- Carries seven chokes and their 21 live terminals in front of three earthed steel rails. 60 a year.
- Datum: x = 0 on the column of chokes, z = 0 on the middle rail's centreline.
- Rails: 25 mm high, at z = 0 and ±620, with M8 threads at (−75, 0), (−75, ±620) and (45, ±620). Welding lets these stray by 1 mm.
- Chokes: about 2 kg each, every 160 mm from z = −446 to 514, held by an M8 bolt from behind. Their weight acts 87 mm in front.
- Terminals: M8 bolts from behind, 67 mm above and below each choke, and one 67 mm to its side: right for the second and sixth from the bottom, left for the others.
- Up to 280 V to the rails: 5.5 mm through air, 6.3 mm along surfaces.
- Air up to 65 °C. Free width: x = −120 to 100.

Bolts at up to 280 V pass straight through this panel, so the panel itself has to insulate. GPO-3, a glass-polyester laminate, does so and stays stiff at 65 °C. It is routed from 8 mm sheet, with no tooling.

The outline is 180 × 1,280 mm. That puts the side terminals 23 mm from the edge and the outer rail bolts 20 mm from the ends.

Seven chokes of 2 kg, 87 mm out, make 12 N m in all. Even if one section took the whole of it, the weakest, through two rail holes, would see about 7 MPa.

The five rail holes are 11 mm for M8 bolts, which takes up the stray of the welded nuts. The other 28 are 9 mm. Behind the panel, the washers nearest a rail stay 12 mm clear of it, nearly twice the 6.3 mm asked for along surfaces.

CAD program (build123d, mm):

```python
"""Choke panel. y is the height; the brief's datum lies at x = 150, y = 785, and the back, on the rails, is z = 0."""

import math
from build123d import *

CLEAR = {3: 3.4, 4: 4.5, 5: 5.5, 6: 6.6, 8: 9, 10: 11, 12: 13}
CRIMP_T = {10: 1.1, 16: 1.2, 25: 1.5}
FRAME_HOLE = 11
FOOT_H = 80
UPRIGHT_L = 1410
UPRIGHT_Z = FOOT_H + UPRIGHT_L / 2
RAIL_ROWS = [UPRIGHT_Z + k * 620 for k in (-1, 0, 1)]
DECK_PITCH = 160
LUG_SIZE = {"tap": 25, "line": 16, "common": 16, "output": 10}
CHOKE_PANEL, CHOKE_PANEL_T = (180, 1280), 8
CHOKE_X, CHOKE_Z = 150, UPRIGHT_Z + 34
CHOKE_ROWS = [CHOKE_Z + k * DECK_PITCH for k in range(-3, 4)]
CHOKE_PANEL_X = (75, 195)
CHOKE_PANEL_BOLTS = [(x, z) for z in RAIL_ROWS[::2] for x in CHOKE_PANEL_X] + [(CHOKE_PANEL_X[0], UPRIGHT_Z)]
TAB_R = 67
LINK_T = 3
BAR_T = 5
LEAD_LUG_T = CRIMP_T[LUG_SIZE["output"]]
PAIR_TABS = [(-90, 1, LEAD_LUG_T), (90, 1, LEAD_LUG_T), (180, 2, LINK_T)]
GROUP_TABS = [(-90, 2, LINK_T), (90, 2, LINK_T), (0, 4, LINK_T)]
OUTPUT_TABS = [(-90, 4, LINK_T), (90, 4, LINK_T), (180, 8, BAR_T)]
TABS = [(z, *tab) for z, tabs in zip(CHOKE_ROWS, [PAIR_TABS, GROUP_TABS, PAIR_TABS, OUTPUT_TABS, PAIR_TABS, GROUP_TABS, PAIR_TABS]) for tab in tabs]


def polar(r, angle):
    return (r * math.cos(math.radians(angle)), r * math.sin(math.radians(angle)))


with BuildPart() as panel:
    with BuildSketch():
        with Locations((CHOKE_X, UPRIGHT_Z)):
            RectangleRounded(*CHOKE_PANEL, 6)
        with Locations(*CHOKE_PANEL_BOLTS):
            Circle(FRAME_HOLE / 2, mode=Mode.SUBTRACT)
        with Locations(*[(CHOKE_X, z) for z in CHOKE_ROWS]):
            Circle(CLEAR[8] / 2, mode=Mode.SUBTRACT)
        with Locations(*[Pos(CHOKE_X, z) * Pos(*polar(TAB_R, a)) for z, a, *_ in TABS]):
            Circle(CLEAR[8] / 2, mode=Mode.SUBTRACT)
    extrude(amount=CHOKE_PANEL_T)

result = panel.part
```
